Technicians reach a laser cutter's side rails and belts through openings in its hood. Each opening needs a removable cover that lies flush with the skin.

- Opening: 1,237 x 287 mm, corners of 6 mm radius, in 1.5 mm skin. Positions below count from its middle and its lower edge.
- Rails behind the top and bottom edges have M4 threads at ±195 and ±585 mm, at heights of 9 and 277 mm.
- The upper rail also has 6 mm holes at ±390 mm, height 277, to hang the cover by while it is screwed on.
- A bought recessed pull fits at the middle, height 198: cup 56 x 28, screws M4 at 69 mm.
- The beam of a 100 W CO2 laser runs lengthwise behind the opening, 110 mm in from the skin's face, at height 148. No switch stops it when the cover is off.
- One person lifts it off; 6 kg at most.
- No load in use. 800 a year over all machines.

A flat sheet is enough, because the rails back it along both long edges and eight screws hold it. DC01 of 1.5 mm matches the skin, so the faces lie level. At 1,235 x 285 mm it weighs 1,235 x 285 x 1.5 x 7.85 / 10⁶ = 4.1 kg, and leaves a 1 mm gap all round. Its 5 mm corners follow those of the opening.

The eight screw holes are 5.5 mm for M4. Two 5 mm holes take M5 studs pressed in from outside, which drop into the rail's 6 mm holes. The cover then hangs by itself, but (6 - 5) / 2 = 0.5 mm low. The usual 4.5 mm holes would leave the screws only (4.5 - 4) / 2 = 0.25 mm of play, and it would have to be lifted by 0.25 mm before they enter. Holes of 5.5 mm give 0.75 mm of play, 7.6 mm button heads still cover them, and both hands are free for the screws. Screwed tight where it hangs, the cover has a gap of 1.5 mm above and 0.5 mm below. A cut-out of 57 x 29 mm takes the pull's cup with 0.5 mm round it.

Everything is in one plane, so the laser finishes the blank in one run and the same piece fits left and right. It is powder coated loose.

The cover also keeps eyes and hands from the beam, which can't be seen and burns. No switch stops the beam when the cover is off, so its outside carries a label, stuck on after coating: "Class 4 invisible laser radiation when open. Avoid eye or skin exposure to direct or scattered radiation. Turn off the main switch before removing this cover."

The part in CadQuery (millimetres):

```python
"""Door. x counts from the opening's middle, y from the floor: the opening's lower edge lies at y = 702."""

import cadquery as cq

CLEAR = {3: 3.4, 4: 4.5, 5: 5.5, 16: 17.5}
SKIN = 1.5  # as the skin round the opening
PULL_CUP = (56, 28)
PULL_SCREWS = 69
DOOR_L = 1235
DOOR_Z = (703, 988)
DOOR_SCREW_YS = [k * 390 for k in (-1.5, -0.5, 0.5, 1.5)]
DOOR_SCREW_ZS = (711, 979)
DOOR_SCREW_HOLE = 5.5  # M4 screws enter while the door hangs 0.5 low on its studs
DOOR_STUD_YS = (-390, 390)
DOOR_PULL_Z = 900


pull_cutout = (
    cq.Workplane("XY", origin=(0, DOOR_PULL_Z, 0))
    .rect(PULL_CUP[0] + 1, PULL_CUP[1] + 1)
    .extrude(SKIN)
    .edges("|Z")
    .fillet(2)
    .rarray(PULL_SCREWS, 1, 2, 1)
    .circle(CLEAR[4] / 2)
    .extrude(SKIN)
)

result = (
    cq.Workplane("XY")
    .box(DOOR_L, DOOR_Z[1] - DOOR_Z[0], SKIN, centered=(True, False, False))
    .translate((0, DOOR_Z[0], 0))
    .edges("|Z")
    .fillet(5)
    .pushPoints([(y, z) for y in DOOR_SCREW_YS for z in DOOR_SCREW_ZS])
    .circle(DOOR_SCREW_HOLE / 2)
    .cutBlind(SKIN)
    .pushPoints([(y, DOOR_SCREW_ZS[1]) for y in DOOR_STUD_YS])
    .circle(5 / 2)
    .cutBlind(SKIN)
    .cut(pull_cutout)
)  # its outside gets the laser warning label after coating
```
